- Keeps a hand-held control upright when it is parked on a cart's side.
- Two kinds of control use it. Both have a section of 72 × 60 mm with 12 mm corners, and stand on a separate foot.
- They go in from above. Buttons on the front, spread over up to 42 mm and up to 5 mm proud, must pass the collar.
- The control's axis is 140 mm from the upright steel wall that carries the collar.
- Load: the control weighs about 0.5 kg; allow 100 N for a careless hand.
- Worked with gloves, in dust.
- 240 a year.

A flat plate with an open-fronted window guides the control and lets its buttons through. It is 6 mm S235, laser-cut, and welded to the wall by its straight rear edge.

The window is 74 × 62 mm, 1 mm larger than the control on every side, so it drops in easily but can't lean far. The front is open for 52 mm, which clears the 42 mm spread of buttons by 5 mm each side. The two lips that remain still overlap the control's front by 10 mm each and stop it from tipping out.

The plate is 104 mm wide, which leaves 15 mm beside the window. The outer corners are rounded to 20 mm, because hands pass close to them.

A careless hand can push down on the front edge of one lip, 186 mm from the wall. A push of 100 N there is 18.6 N m at the wall. On a section modulus of 104 × 6²/6 = 624 mm³ that gives 30 MPa. The 15 mm strip beside the window is weaker. From the front edge to the window's rear edge is 77 mm, so if one strip takes the whole push it bears 7.7 N m. On 15 × 6²/6 = 90 mm³ that gives 86 MPa, well below the steel's yield point of 235 MPa.

The model, in FreeCAD:

```python
"""Holster collar."""

import FreeCAD as App
import Part
from FreeCAD import Vector

BRACKET_T = 6
HOLDER_REACH = 140
HOLDER_HOLE = 50
GRIP = (72, 60, 12)


def make_holster_collar():  # keeps the pendant or the handset upright
    width, depth, corner = GRIP
    collar = Part.makeBox(width + 32, HOLDER_REACH + depth / 2 + 16, BRACKET_T, Vector(-width / 2 - 16, -HOLDER_REACH, 0))
    upright = [e for e in collar.Edges if abs(e.CenterOfMass.z - BRACKET_T / 2) < 1e-6]
    collar = collar.makeFillet(20, [e for e in upright if e.CenterOfMass.y > 0])

    grip = Part.makeBox(width + 2, depth + 2, BRACKET_T, Vector(-width / 2 - 1, -depth / 2 - 1, 0))
    upright = [e for e in grip.Edges if abs(e.CenterOfMass.z - BRACKET_T / 2) < 1e-6]
    grip = grip.makeFillet(corner + 1, upright)
    slot = Part.makeBox(HOLDER_HOLE + 2, depth, BRACKET_T, Vector(-HOLDER_HOLE / 2 - 1, 0, 0))
    return collar.cut(grip).cut(slot).removeSplitter()


result = make_holster_collar()
Part.show(result)
```
